A radio antenna stands on the metal deck of an indoor robot and must be insulated from it. This part carries the antenna. Datum: the deck's top face, at the centre of its opening.
- Deck: 1.5 mm aluminium with a 19.05 mm opening and three 2.5 mm holes on a 25 mm circle, at 0, 120 and 240°. They take 2-56 screws with 3.6 mm heads.
- Antenna: 8 mm collar above a 6.3 mm threaded stud, 9 mm long. A 0.5 mm washer, 10.2 mm in diameter, and a 2.4 mm nut clamp it from below.
- Below the deck, the nuts on the three screws reach in to 9.7 mm from the centre.
- Load: the antenna weighs 10 g; a 5 g knock puts 0.5 N about 100 mm up, or 0.05 N m.
- Annual need: 200.

Insulation and a short stud shape this part. Acetal insulates and turns cleanly from rod, and 200 a year don't pay for a mould.

A 30 mm disc, 3.5 mm thick, lies on the deck and takes the three screws. Below it an 18.75 mm spigot centres the mount with 0.3 mm of play and clears the screws' nuts. The spigot is 3 mm long, so it ends 1.5 mm below the sheet and keeps the antenna's washer and nut off the metal.

Disc and spigot together are 6.5 mm thick. With the washer and nut that makes 9.4 mm, more than the 9 mm stud. A well 9.5 mm wide and 2 mm deep lets the collar down, which leaves 4.5 mm to clamp and 1.6 mm of stud beyond the nut. The bore is 6.35 mm, close on the stud.

The model, in CadQuery:

```python
"""Antenna mount. Origin: the face that lies on the deck."""

import math
import cadquery as cq

CUT_PLAY = 0.3  # of whatever passes through a laser-cut hole
MOUNT_D, MOUNT_T, MOUNT_PCD = 30, 3.5, 25
DECK_HOLE, SPIGOT_L = 19.05, 3
SPIGOT_D = DECK_HOLE - CUT_PLAY
MOUNT_BORE, MOUNT_WELL_D, MOUNT_WELL_L, MOUNT_HOLE, MOUNT_CHAMFER = 6.35, 9.5, 2, 2.5, 0.3
MOUNT_HOLES = [(MOUNT_PCD / 2 * math.cos(math.radians(a)), MOUNT_PCD / 2 * math.sin(math.radians(a))) for a in (0, 120, 240)]

r, c = MOUNT_D / 2, MOUNT_CHAMFER
mount = (
    cq.Workplane("XZ")
    .polyline([(MOUNT_BORE / 2, -SPIGOT_L), (SPIGOT_D / 2 - c, -SPIGOT_L), (SPIGOT_D / 2, c - SPIGOT_L), (SPIGOT_D / 2, 0), (r, 0), (r, MOUNT_T - c), (r - c, MOUNT_T),
               (MOUNT_WELL_D / 2, MOUNT_T), (MOUNT_WELL_D / 2, MOUNT_T - MOUNT_WELL_L), (MOUNT_BORE / 2, MOUNT_T - MOUNT_WELL_L)])
    .close()
    .revolve(360, (0, 0, 0), (0, 1, 0))
    .faces(">Z").workplane(origin=(0, 0, 0))
    .pushPoints(MOUNT_HOLES)
    .hole(MOUNT_HOLE)
)

result = mount
```
